A crop spraying drone needs a tank for 10 litres of spray, slung under its hub. Heights are from the ground, y runs aft from the centre. The legs' inner faces stand 191 from the centreline at height 240 and 167 at 318, and the hub's underside is at 439. Two rails carry the tank by its top at height 318, each with four M4 screws at x = 120, y = -80 to 40. A battery tray 190 wide, with 4.1 kg of packs, sits on top between them. A threaded filler neck of 96 bore goes at y = -188, an outlet of 24 bore underneath at y = -120; pump, meter and level sensor hang below. Liquid must not surge in flight. Farm chemicals, sun and knocks; 400 a year.

A large hollow body at 400 a year suits rotational moulding, whose mould is cheap beside a blow mould. HDPE resists the chemicals. Walls are 3 thick with outside edges rounded to 8.

- At 336 wide it leaves 23 to each leg at the waist. The estimate is 11.6 litres to the brim, to be measured.
- The top is sunk by 24 between the shoulders, 202 wide, so the packs sit low and can slide little more than 6 sideways.
- The floor slopes in to a flat middle, where the outlet draws.
- Two hollow baffles, up to 90 across and 24 thick inside the tank, rise from the floor to height 265 and break fore-and-aft surge.
- Nineteen blind pockets, 8 wide and 8 deep, take heat-set brass inserts. The wall runs round each one, so no screw pierces the tank.
- Openings of 102 and 30 are cut afterwards for welded necks, since moulded threads would be too coarse.
- The notches in both flanks are only 22 long and open at the top, so fingers find no ledge to lift by. Carry the tank with both hands under its floor.

The model, in CadQuery:

```python
"""Tank."""

import math
import cadquery as cq

TANK_WALL, TANK_ROUND = 3, 8
TANK_TOP, TANK_WAIST, TANK_BOTTOM, TANK_HALF = 318, 240, 170, 168
TANK_WALLS = [
    ((0, 0, TANK_TOP), (0, 0, 1)), ((130, 0, TANK_TOP), (58, 0, 31)), ((TANK_HALF, 0, TANK_WAIST), (20, 0, 7)), ((TANK_HALF, 0, TANK_WAIST), (44, 0, -12)),
    ((45, 0, TANK_BOTTOM), (24, 0, -111)), ((0, 0, TANK_BOTTOM), (0, 0, -1)),
    ((66, -254, TANK_WAIST), (62, -58, 51)), ((115, -125, TANK_TOP), (35, -42, 84)), ((0, -125, TANK_TOP), (0, -32, 100)),
    ((66, -254, TANK_WAIST), (62, -58, -5)), ((66, -254, 226), (62, -58, -80)), ((0, -246, TANK_WAIST), (0, -70, -92)), ((0, -246, TANK_WAIST), (0, -10, 4)),
    ((0, 150, TANK_WAIST), (0, 78, 22)), ((0, 150, TANK_WAIST), (0, 70, -35)),  # the rear
    ((TANK_HALF, 105, TANK_WAIST), (60, 60, 30)), ((TANK_HALF, 105, TANK_WAIST), (60, 60, -35))]
NOSE_WALLS = [
    ((0, -125, TANK_TOP - 1), (0, -17, 100)), ((0, -254, 280), (0, -18, 22)), ((0, -256, TANK_WAIST), (0, -20, 1)), ((0, -256, TANK_WAIST), (0, -70, -95)),
    ((72, 0, TANK_WAIST), (30, 0, 1)), ((72, 0, TANK_WAIST), (30, 0, -6)), ((0, -122, 0), (0, 1, 0)), ((0, 0, 190), (0, 0, -1))]
BAY_HALF, BAY_FRONT, BAY_Z = 101, -116, 294
FILLER_Y = -188
COLLAR_R = 66
COLLAR_Z = 308
NECK_TOP = 329
FILLER_THREAD = 110
FILLER_BORE = 96
SUMP_Y = -120
SUMP_Z = 156
SUMP_THREAD = 36
SUMP_BORE = 24
FILLER_NECK = (FILLER_THREAD, 102, FILLER_BORE, NECK_TOP - COLLAR_Z)  # thread, spigot, bore, height
SUMP_NECK = (SUMP_THREAD, 30, SUMP_BORE, TANK_BOTTOM - SUMP_Z)
BAFFLE_X, BAFFLE_Y, BAFFLE_L, BAFFLE_W, BAFFLE_TOP = 92, -15, 84, 18, 262
GRIP_Y, GRIP_Z = -88, 288  # notches in the tank's sides, open at the top
DIMPLE_AT, DIMPLE_R = (156, -105, 265), 4
SCOOP_AT, SCOOP_W, SCOOP_L, SCOOP_SLOPE = (89, -174, 298), 21, 80, 14  # a shallow channel on each side of the filler
INSERT_D = 8
INSERT_L = 8
RAIL_INSERT_X = 120
RAIL_INSERT_Y = (-80, -40, 0, 40)
TRAY_SCREWS = [(x, y) for x in (-70, 70) for y in (-75, 65)]
PUMP_Y = 61
METER_Y = -46
SENSOR_AT = (-36, -76)
PUMP_SCREWS = [(x, PUMP_Y + y) for x in (-32, 32) for y in (-8, 28)]
METER_TURN, METER_FOOT = 40, 24  # its foot stands askew, so that the screws are clear of the inlet
METER_SCREWS = [(r * math.cos(math.radians(METER_TURN)), METER_Y - r * math.sin(math.radians(METER_TURN))) for r in (METER_FOOT, -METER_FOOT)]
UNDER_SCREWS = PUMP_SCREWS + METER_SCREWS + [SENSOR_AT]


def tan(degrees):
    return math.tan(math.radians(degrees))


def bar(d, start, end):
    """A round bar between two points."""
    way = cq.Vector(*end) - cq.Vector(*start)
    return cq.Workplane(cq.Plane(origin=start, normal=way)).circle(d / 2).extrude(way.Length)


def turned(profile):
    """A profile of (radius, z), turned all round."""
    return cq.Workplane("XZ").polyline(profile).close().revolve(360, (0, 0, 0), (0, 1, 0))


def rounded(width, length, radius):
    """A rectangle with rounded corners."""
    return cq.Sketch().rect(width, length).vertices().fillet(radius)


def faceted(walls, inset, radius):
    """The solid that lies so far inside all these walls and their mirror images, with edges of that radius."""
    core = cq.Workplane("XY").box(900, 900, 900)
    for point, normal in walls:
        for s in (1, -1) if normal[0] else (1,):
            way = cq.Vector(s * normal[0], *normal[1:]).normalized()
            origin = cq.Vector(s * point[0], *point[1:]) - way * (inset + radius)
            core = core.cut(cq.Workplane(cq.Plane(origin=origin, normal=way)).rect(3000, 3000).extrude(2000))
    # the outer skin of the shell round the core, filled
    skins = core.solids().shell(radius).shells().vals()
    return cq.Workplane(obj=cq.Solid.makeSolid(max(skins, key=lambda skin: skin.Area())))


RAIL_SCREWS = [(s * RAIL_INSERT_X, y) for s in (-1, 1) for y in RAIL_INSERT_Y]
TANK_INSERTS = [((x, y, TANK_TOP), 1) for x, y in RAIL_SCREWS] + [((x, y, BAY_Z), 1) for x, y in TRAY_SCREWS] + [((x, y, TANK_BOTTOM), -1) for x, y in UNDER_SCREWS]


def tank_hollows(wall):
    """Battery bay, baffles, grips, dimples and scoops, each grown by the wall."""
    corner, rear = (BAY_HALF - 22, BAY_FRONT), (BAY_HALF, 200)
    walls = [((0, 0, BAY_Z), (0, 0, -1)), ((0, 0, 360), (0, 0, 1)), ((*rear, BAY_Z), (20, 0, -1)), ((*rear, 0), (0, 1, 0)), ((*corner, BAY_Z), (0, -20, -1)), ((*corner, BAY_Z), (14, -22, -1.3))]
    hollows = [faceted(walls, -wall, 2 + wall)]
    for s in (-1, 1):
        baffle = (
            cq.Workplane("XY", origin=(s * BAFFLE_X, BAFFLE_Y, TANK_BOTTOM - 5))
            .slot2D(BAFFLE_L + 2 * wall, BAFFLE_W + 2 * wall)
            .extrude(BAFFLE_TOP - TANK_BOTTOM + 5 + wall, taper=1.5)
            .faces(">Z").edges().fillet(4 + wall)
        )
        grip = (
            cq.Workplane("XY", origin=(s * 156, GRIP_Y, GRIP_Z - 14 - wall))
            .placeSketch(rounded(26 + 2 * wall, 22 + 2 * wall, 6 + wall))
            .extrude(60, taper=-2)
            .faces("<Z").edges().fillet(3 + wall)
        )
        scoop = (
            cq.Workplane("XY")
            .placeSketch(rounded(SCOOP_W + 1.5 * wall, SCOOP_L + 1.5 * wall, 4 + wall))
            .extrude(20, taper=-SCOOP_SLOPE - 2)
            .faces("<Z").edges().fillet(2 + wall)
        )
        channel = (
            scoop.translate((0, 0, -wall))
            .rotate((0, 0, 0), (1, 0, 0), SCOOP_SLOPE)
            .translate((s * SCOOP_AT[0], *SCOOP_AT[1:]))
        )
        dimple = pocket(DIMPLE_R, 30, wall, 3).translate((s * DIMPLE_AT[0], *DIMPLE_AT[1:]))
        hollows += [baffle, grip, channel, dimple]
    return hollows


def pocket(r, depth, wall, flare=0):
    """A round pocket in the tank with its floor on z = 0, grown by the wall."""
    room = turned([(0, -wall), (r + wall, -wall), (r + wall + depth * tan(flare), depth), (0, depth)])
    if wall:
        room = room.faces("<Z").edges().fillet(wall)
    return room


def tank_body(wall=0.0):
    """The tank's outside; with a wall, the room inside."""
    body = faceted(TANK_WALLS, wall, TANK_ROUND - wall).union(faceted(NOSE_WALLS, wall, TANK_ROUND - wall))
    body = body.cut(pocket(COLLAR_R - 4, 30, wall, 5).translate((0, FILLER_Y, COLLAR_Z)))  # room for the cap's skirt
    filler = turned([(0, 262), (COLLAR_R - 10 - wall, 262), (COLLAR_R - wall, 284), (COLLAR_R - 1 - wall, COLLAR_Z - 4 - wall / 2), (COLLAR_R - 5 - wall / 2, COLLAR_Z - wall), (0, COLLAR_Z - wall)])
    body = body.union(filler.translate((0, FILLER_Y, 0)))
    for hollow in tank_hollows(wall):
        body = body.cut(hollow)
    seat = pocket(INSERT_D / 2, INSERT_L + 1, wall).val()
    for (x, y, z), way in TANK_INSERTS:
        place = cq.Plane(origin=(x, y, z - way * INSERT_L), normal=(0, 0, way))
        body = body.cut(cq.Workplane(obj=seat.moved(cq.Location(place))))
    return body


TANK_OPENINGS = [(FILLER_NECK[1], (0, FILLER_Y, COLLAR_Z), (0, FILLER_Y, COLLAR_Z - 40)), (SUMP_NECK[1], (0, SUMP_Y, TANK_BOTTOM), (0, SUMP_Y, TANK_BOTTOM + 15))]

tank = tank_body().cut(tank_body(TANK_WALL))
for opening in TANK_OPENINGS:
    tank = tank.cut(bar(*opening))

result = tank
```
